Please design the cover that closes the back of a robot arm's shoulder housing. It keeps rain off two drive boards and comes off for service. Datum: the barrel's axis and the point where the neck's axis meets it; backward is negative.

- The housing ends in a slanted seam. It crosses the axis at -27 mm and leans 28°, so the cap is longest at the top. At the seam the barrel is about 116 mm across outside and 105 inside. At the bottom the seam cuts the 14 mm blend between the barrel and the neck, which is 113 mm across, so the outside there reaches about 62 mm below the axis.
- Three lugs lie flush with the seam, 41 mm from the axis: one below, two above, 120° apart. Each has an M3 thread along the barrel and a counterbore 6.35 mm wide and 5 deep.
- Leads behind the boards reach back to -39.
- A 90 mm disc, 3.04 thick, closes the back, on four M3 screws on a 64 mm circle.

Tightening the lugs' screws pushes the cap sideways down the slant. 60 a year.

At 60 a year a mould isn't worth making, and the slanted shell with its ribs would be slow to mill. I print it in tough resin, open side up, and paint it.

The sideways push decides the inside. Three ribs, 10 mm wide, land on the lugs, and from each a 6 mm spigot, 4.5 long, enters the counterbore. The spigots take the push, and their 0.35 mm of play allows for the print's spread. The screws lie in wells, so their heads bear 6 mm from the seam and not at the far end of a long resin column. Rain can get past the disc into the wells, and the screw holes come out inside the cord, so the screws are M3 x 16 with an O-ring under the head.

A groove 2.1 mm wide and 1.1 deep takes a 1.5 mm rubber cord against the seam. Inside it a lip reaches 5 mm into the housing with 0.6 mm of play.

The flat end lies at -68, well behind the leads. It has a recess 90.6 mm across and 2 deep for the disc, 3 mm of wall under it, and four bosses for bonded brass inserts, since resin threads wear.

The part in FreeCAD (millimetres):

```python
"""Shoulder cap. Covers the boards. Rim and ribs lie on the housing's seam and lugs, in one plane; three spigots take the side push of the slant, and a cord seals the seam."""

import math
import FreeCAD as App
import Part
from FreeCAD import Vector

CLEAR = {2: 2.4, 2.5: 2.9, 3: 3.4, 4: 4.5, 5: 5.5, 6: 6.6, 8: 9}
INSERT = (4, 6)


class LARGE:
    spacer_pcd = 64
    disc_d = 90


class SHOULDER:
    gear = LARGE
    r = 58
    sag = 3
    neck = 56.5
    face = 68
    drop = 125
    back = 68
    cut = 27
    rim = 10
    blend = 14
    wall = 4.5


CAP_SLANT = 28
CAP_WALL = 3
DISC_SINK = 2
CAP_LIP, LIP_WALL, LIP_PLAY = 5, 2.5, 0.6  # the cap's lip in the cast housing
CAP_LUG, CAP_RIB, CAP_SCREW_IN = (11, 11, 3), 10, 4  # three lugs cast in the seam: wide, thick, and the radius at their root; the cap's ribs on them; their screws from the end disc's edge
CAP_SPIGOT, CAP_SPIGOT_PLAY, CAP_SEAT, CAP_WELL = (6.35, 5), (0.35, 0.5), 6, 6  # a lug's counterbore, and the play of the cap's spigot in it; a screw's head from the seam, and its well
CAP_CORD, CAP_CORD_OUT, GROOVE = 1.5, 1.8, (1.4, 0.75)  # the cord in the cap's seam, and its middle from the bore; an O-ring's groove in cords, wide and deep
X = Vector(1, 0, 0)


def polar(r, angle):
    return r * math.cos(math.radians(angle)), r * math.sin(math.radians(angle))


def circle_of(pcd, count=4, start=45):
    return [polar(pcd / 2, start + 360 * k / count) for k in range(count)]


def rod(d, x, length, y=0, z=0):
    """A cylinder along the barrel, from x on."""
    return Part.makeCylinder(d / 2, length, Vector(x, y, z), X)


def cap_plane(m):
    """The slanted seam; it looks toward the cap."""
    across, up = polar(1, CAP_SLANT)
    turn = App.Rotation(Vector(0, 1, 0), Vector(-up, 0, -across), Vector(-across, 0, up), "ZXY")
    return App.Placement(Vector(-m.cut, 0, 0), turn)


def cap_screws(m):
    """Where the cap's three screws cross the seam; they lie along the barrel, under the end disc."""
    spots = circle_of(m.gear.disc_d - 2 * CAP_SCREW_IN, 3, 60)
    return [Vector(z * math.tan(math.radians(CAP_SLANT)) - m.cut, y, z) for z, y in spots]


def cap_webs(m, width):
    """Bars along the barrel, from each of the cap's screws out through the wall."""
    screw, x, w = m.gear.disc_d / 2 - CAP_SCREW_IN, -m.back - m.r, width / 2
    nose = Part.Arc(Vector(x, -w, screw), Vector(x, 0, screw - w), Vector(x, w, screw)).toShape()
    sides = Part.makePolygon([Vector(x, w, screw), Vector(x, w, screw + m.r / 2),
                              Vector(x, -w, screw + m.r / 2), Vector(x, -w, screw)])
    web = Part.Face(Part.Wire([nose] + sides.Edges)).extrude(X * (m.back + 2 * m.r))
    return [web.rotated(Vector(0, 0, 0), X, angle) for angle in (60, 180, 300)]


def module_skin(m):
    """The outside of housing and cap together."""
    reach = m.face + 20
    low = m.r - m.sag
    arc = Part.Arc(Vector(reach, low, 0), Vector(0, m.r, 0), Vector(-reach, low, 0)).toShape()
    lines = Part.makePolygon([Vector(-reach, low, 0), Vector(-reach, 0, 0), Vector(reach, 0, 0), Vector(reach, low, 0)])
    barrel = Part.Face(Part.Wire([arc] + lines.Edges)).revolve(Vector(0, 0, 0), X, 360)

    arc = Part.Arc(Vector(0, m.neck, -m.drop), Vector(0, m.neck + 0.3, -m.drop / 2), Vector(0, m.r - 4, 0)).toShape()
    lines = Part.makePolygon([Vector(0, m.r - 4, 0), Vector(0, 0, 0), Vector(0, 0, -m.drop), Vector(0, m.neck, -m.drop)])
    neck = Part.Face(Part.Wire([arc] + lines.Edges)).revolve(Vector(0, 0, 0), Vector(0, 0, 1), 360)

    skin = barrel.fuse(neck).removeSplitter()
    # the edge where the neck meets the barrel
    joint = [e for e in skin.Edges if e.BoundBox.ZMin > -m.drop + 20
             and e.BoundBox.XMin > -m.face - 10 and e.BoundBox.XMax < m.face + 10]
    skin = skin.makeFillet(m.blend, joint)
    return skin.common(Part.makeBox(m.back + m.face, 400, 400, Vector(-m.back, -200, -200)))


def seam_band(m, outer, inner):
    """A band in the seam's plane between two ellipses, each given by its half width and half length."""
    faces = []
    for a, b in (outer, inner):
        ellipse = Part.Ellipse(Vector(0, b, 0), Vector(-a, 0, 0), Vector(0, 0, 0))
        faces.append(Part.Face(Part.Wire([ellipse.toShape()])))
    return faces[0].cut(faces[1]).Faces[0].transformed(cap_plane(m).toMatrix())


m = SHOULDER

g = m.gear
floor, inside = DISC_SINK + CAP_WALL, 2 * (m.r - m.wall - m.sag / 3)
spigot_d, spigot_l = (v - play for v, play in zip(CAP_SPIGOT, CAP_SPIGOT_PLAY))
slant = math.cos(math.radians(CAP_SLANT))
seam = cap_plane(m)
inward = seam.Rotation.multVec(Vector(0, 0, 1))

bevel = m.rim / 2
room = Part.makeCone(inside / 2 - bevel, inside / 2, bevel, Vector(floor - m.back, 0, 0), X)
room = room.fuse(rod(inside, floor - m.back + bevel, m.back + m.r - floor - bevel)).removeSplitter()
room = room.cut(cap_webs(m, CAP_RIB))

bands = []
for outer, length, toward in ((inside / 2 + 0.5, LIP_WALL, -1), (inside / 2 - LIP_PLAY, CAP_LIP, 1)):
    inner = inside / 2 - LIP_PLAY - LIP_WALL
    band = seam_band(m, (outer, outer / slant), (inner, inner / slant))
    bands.append(band.extrude(X * (toward * length)))
lip = bands[0].fuse(bands[1]).removeSplitter()
lip = lip.cut(cap_webs(m, CAP_LUG[0] + 4))

cap = module_skin(m)
end_face = min(cap.Faces, key=lambda f: f.CenterOfMass.x)
cap = cap.makeFillet(m.rim, end_face.Edges)
cap = cap.common(Part.makeBox(400, 400, 400, Vector(-200, -200, 0)).transformed(seam.toMatrix()))
cap = cap.cut(room)
cap = cap.fuse(lip).removeSplitter()

# the cord's groove
r, half = inside / 2 + CAP_CORD_OUT, GROOVE[0] * CAP_CORD / 2
ring = seam_band(m, (r + half, r / slant + half), (r - half, r / slant - half))
cap = cap.cut(ring.extrude(inward * (GROOVE[1] * CAP_CORD)))

added, holes = [], []
for z, y in circle_of(g.spacer_pcd):
    added.append(rod(2 * INSERT[0], DISC_SINK - m.back, INSERT[1] + 3, y, z))
    holes.append(rod(INSERT[0] + 0.1, DISC_SINK - m.back, INSERT[1] + 1, y, z))
for seat in cap_screws(m):
    x, y, z = seat.x, seat.y, seat.z
    added.append(rod(spigot_d, x - CAP_SEAT, CAP_SEAT + spigot_l - 0.3, y, z))
    added.append(Part.makeCone(spigot_d / 2, spigot_d / 2 - 0.3, 0.3, Vector(x + spigot_l - 0.3, y, z), X))
    holes.append(rod(CAP_WELL, x - m.back, m.back - CAP_SEAT, y, z))
    holes.append(rod(CLEAR[3], x - CAP_SEAT, CAP_SEAT + spigot_l, y, z))
cap = cap.fuse(added).removeSplitter()
for hole in holes:
    cap = cap.cut(hole)
cap = cap.cut(rod(g.disc_d + 0.6, -m.back, DISC_SINK))

result = cap.removeSplitter()
Part.show(result)
```
